Two toothed belts run side by side on the outside of a robot's wrist and need a lid against spatter and grinding dust. It carries no bearing.

Measured from the wrist's bend axis and the casting's flat face:
- A bearing seat, 115 mm across, surrounds the bend axis and must lie under the lid. The belts run from there to shafts 190 and 258 mm back and turn at a radius of 32 mm. Two tensioning pulleys, 64 and 112 mm back, press them out to 52 mm on one side, that of the rear pin.
- Belts reach 40 mm out. The rear shaft ends at 45 mm, the one on the bend axis at 49 mm.
- M5 threads: 45 mm forward and 45 to each side; 164 back, 53 to each side; 290 back, 32 to each side.
- Two 6 mm pins: 50 back, 60 to one side; 220 back, 49 to the other.
- A 0.5 mm gasket lies underneath.
- It comes off for belt tensioning. 500 a year.

A deep, closed shell with screw bosses is a natural casting. At 500 a year a sand pattern pays and a die does not. A356 pours well at a 5 mm wall and is light to lift off. Only the rim and the holes are machined.

The outline is a taut band round two circles. The front one has a radius of 74 mm, so that the screws find room outside the bearing seat. The rear one has 55 mm, which puts its screws between belt and wall. The sides lean in by 2° for the mould.

The roof is 52 mm high. Inside that leaves 2.5 mm over the rear shaft's end, gasket included. The front shaft stands out further, so a dome rises there to 66 mm instead of raising the whole lid. The bosses run from rim to roof, and the screw heads sit in counterbores 12 mm deep. Two reamed holes fit the pins.

The part in build123d (millimetres):

```python
"""Belt cover. Z is the wrist's bend axis and points outward, X points forward; z = 0 is the machined rim, which the gasket holds 0.5 off the casting's face."""

import math
from collections import namedtuple
from functools import cache
from build123d import *

DRAFT = 2
PITCH = {3: 0.5, 4: 0.7, 5: 0.8, 6: 1, 8: 1.25, 10: 1.5, 12: 1.75, 14: 1.5, 16: 2, 20: 2.5, 23: 1, 25: 1.5, 40: 1.5}
TAP_DRILL = {3: 2.5, 4: 3.3, 5: 4.2, 6: 5, 8: 6.8, 10: 8.5, 12: 10.2, 14: 12.5, 16: 14, 20: 17.5, 25: 23.5}
CLEAR = {3: 3.4, 4: 4.5, 5: 5.5, 6: 6.6, 8: 9, 10: 11, 12: 13.5, 16: 17.5, 20: 22}
SINK = {4: 8, 5: 10, 6: 11, 8: 15, 10: 18, 12: 20, 16: 26, 20: 33}
WAYS = {"+X": (1, 0, 0), "-X": (-1, 0, 0), "+Y": (0, 1, 0), "-Y": (0, -1, 0), "+Z": (0, 0, 1), "-Z": (0, 0, -1)}
UP = (Align.CENTER, Align.CENTER, Align.MIN)
Flat = namedtuple("Flat", "plane d stock cored length", defaults=(0, 0))
Bore = namedtuple("Bore", "plane d depth cored lead", defaults=(0, 1))
Groove = namedtuple("Groove", "plane d width bore")
Holes = namedtuple("Holes", "kind plane points d depth through sink above")
Keyway = namedtuple("Keyway", "d start key")
Track = namedtuple("Track", "plane r width half_angle depth")
Notch = namedtuple("Notch", "plane length")


def facing(way, x=0, y=0, z=0):
    return Plane((x, y, z), x_dir=(0, 1, 0) if "X" in way else (1, 0, 0), z_dir=WAYS[way])


def polar(r, angle):
    return r * math.cos(math.radians(angle)), r * math.sin(math.radians(angle))


def drilled(plane, points, d, depth, through=True, sink=0, above=0):
    """Plain holes. With sink, a counterbore of that diameter comes down to the plane from above."""
    return Holes("drill", plane, tuple(points), d, depth, through, sink, above)


def reamed(plane, points, d, depth, through=False, sink=0, above=0):
    return Holes("ream", plane, tuple(points), d, depth, through, sink, above)


KEY_W = 5
NOTCH_DEPTH = 1.5
CROSS5_X = -258
BELT_CASE = ((0, 0, 74), (CROSS5_X, 0, 55))
COVER_BOLTS = (polar(64, 45), (-164, 53), (CROSS5_X - 32, 32), (CROSS5_X - 32, -32), (-164, -53), polar(64, -45))
COVER_PINS = ((-50, -60), (-220, 49))
COVER_H, COVER_WALL, COVER_DOME, COVER_DOME_D, COVER_BOSS_R = 52, 5, 66, 96, 7.5
COVER_RIM = Flat(facing("-Z", CROSS5_X / 2), 154, 2, 60, -CROSS5_X)
COVER_HOLES = drilled(facing("+Z", z=40), COVER_BOLTS, CLEAR[5], 40, sink=SINK[5], above=COVER_H - 36)
COVER_PIN_HOLES = reamed(facing("-Z"), [(x, -y) for x, y in COVER_PINS], 6, 9)


def half_section(*points):
    """Half a section for a revolve about Z: corners (r, z), or (r, z, fillet radius)."""
    with BuildSketch() as sketch:
        with BuildLine():
            Polyline(*[p[:2] for p in points], close=True)
        make_face()
        for r, z, radius in (p for p in points if len(p) == 3):
            fillet(sketch.vertices().sort_by_distance((r, z, 0))[0], radius)
    return Plane.XZ * sketch.sketch


def spun(plane, *points):
    """A body of revolution about the plane's normal."""
    return plane * Solid.revolve(half_section(*points).face(), 360, Axis.Z)


def rod(plane, d, start, end):
    return Solid.make_cylinder(d / 2, end - start, plane.offset(start))


def band(circles):
    """The outline of a taut band round circles (x, y, r), listed anticlockwise."""
    normals = []
    for (x, y, r), (u, v, s) in zip(circles, circles[1:] + circles[:1]):
        normals.append(math.degrees(math.atan2(v - y, u - x) - math.acos((r - s) / math.hypot(u - x, v - y))))
    edges = []
    for k, (x, y, r) in enumerate(circles):
        start, sweep_angle = normals[k - 1], (normals[k] - normals[k - 1]) % 360
        u, v, s = circles[(k + 1) % len(circles)]
        arc = [Vector(x, y) + Vector(polar(r, start + sweep_angle * t)) for t in (0, 0.5, 1)]
        edges += [Edge.make_three_point_arc(*arc), Edge.make_line(arc[2], Vector(u, v) + Vector(polar(s, normals[k])))]
    return Wire(edges)


def track_outline(track, width):
    """A curved slot with round ends along a track's middle line."""
    r, turn, half = track.r, track.half_angle, width / 2
    ends = [Vector(polar(r, way * turn)) + Vector(polar(half, way * (turn + 90))) for way in (1, -1)]
    points = [*(polar(r + half, angle) for angle in (-turn, 0, turn)), ends[0], *(polar(r - half, angle) for angle in (turn, 0, -turn)), ends[1]]
    return Wire([Edge.make_three_point_arc(*(points + points)[k:k + 3]) for k in range(0, 8, 2)])


def drill_size(holes):
    """Diameter and depth of the drill that opens these holes."""
    if holes.kind == "tap":
        return TAP_DRILL[holes.d], holes.depth + (0 if holes.through else 2 * PITCH[holes.d])
    if holes.kind in ("ream", "pin"):
        return holes.d - (0.2 if holes.d < 13 else 0.5), holes.depth + (holes.kind == "ream" and not holes.through)
    return holes.d, holes.depth


def machine(*features):
    """Cuts features into the part that is being built."""
    for f in features:
        if isinstance(f, Holes):
            d, depth = drill_size(f)
            steps = [(f.sink / 2, f.above + 0.5), (f.sink / 2, 0), (f.d / 2, 0)] if f.sink else [(f.d / 2, f.above + 0.5)]
            steps += [(f.d / 2, -f.depth - 0.5 * f.through)] + ([(d / 2, -f.depth), (d / 2, -depth)] if depth > f.depth else [])
            hole = spun(Plane.XY, (0, steps[0][1]), *steps, (0, steps[-1][1]))
            cutter = [f.plane * Pos(x, y) * hole for x, y in f.points]
        elif isinstance(f, Bore):
            mouth = [(f.d / 2 + f.lead, 0), (f.d / 2, -f.lead)] if f.lead else [(f.d / 2, 0)]
            cutter = spun(f.plane, (0, 0), *mouth, (f.d / 2, -f.depth), (0, -f.depth))
        elif isinstance(f, Groove):
            cutter = rod(f.plane, f.d, 0, f.width)
        elif isinstance(f, Keyway):
            slot = Face(band(((0, f.start + KEY_W / 2, KEY_W / 2), (0, f.start + f.key.length - KEY_W / 2, KEY_W / 2))))
            cutter = facing("+X", f.d / 2 - f.key.seat) * Solid.extrude(slot, (0, 0, f.key.seat + 1))
        elif isinstance(f, Track):
            cutter = f.plane * Solid.extrude(Face(track_outline(f, f.width)), (0, 0, f.depth))
        elif isinstance(f, Notch):
            rims = [Pos(0, 0, r - NOTCH_DEPTH) * band(((f.length / 2, 0, r), (-f.length / 2, 0, r))) for r in (0.05, 2 * NOTCH_DEPTH)]
            cutter = f.plane * Solid.make_loft(rims, ruled=True)
        elif f.length:
            cutter = f.plane * Solid.extrude(Face(band(((f.length / 2, 0, f.d / 2), (-f.length / 2, 0, f.d / 2)))), (0, 0, f.stock + 1))
        else:
            cutter = spun(f.plane, (f.cored / 2, 0), (f.d / 2, 0), (f.d / 2, f.stock + 1), (f.cored / 2, f.stock + 1))
        add(cutter, mode=Mode.SUBTRACT)


@cache
def belt_cover_skin():
    with BuildPart() as part:
        extrude(Plane.XY.offset(-COVER_RIM.stock) * Face(band(BELT_CASE)), COVER_H + COVER_RIM.stock, taper=DRAFT)
        fillet(part.edges().group_by(Axis.Z)[-1], 9)
        revolve(half_section((0, COVER_H - 1), (COVER_DOME_D / 2, COVER_H - 1), (COVER_DOME_D / 2 - 6, COVER_DOME, 10), (0, COVER_DOME)), Axis.Z)
    return part.part


@cache
def belt_cover_core():
    rim, roof, dome = Plane.XY.offset(-COVER_RIM.stock), COVER_H - COVER_WALL, COVER_DOME_D / 2 - 4
    with BuildPart() as part:
        extrude(rim * Face(band(tuple((x, y, r - COVER_WALL) for x, y, r in BELT_CASE))), roof + COVER_RIM.stock, taper=DRAFT)
        fillet(part.edges().group_by(Axis.Z)[-1], 4)
        revolve(half_section((0, roof - 1), (dome, roof - 1), (dome - 6, COVER_DOME - COVER_WALL, 5), (0, COVER_DOME - COVER_WALL)), Axis.Z)
        with Locations(rim), Locations(*COVER_BOLTS, *COVER_PINS):
            Cone(COVER_BOSS_R, 9, COVER_H, align=UP, mode=Mode.SUBTRACT)
    return part.part


@cache
def make_belt_cover():
    with BuildPart() as part:
        add(belt_cover_skin())
        add(belt_cover_core(), mode=Mode.SUBTRACT)
        machine(COVER_RIM, COVER_PIN_HOLES, COVER_HOLES)
    return part.part


result = make_belt_cover()
```
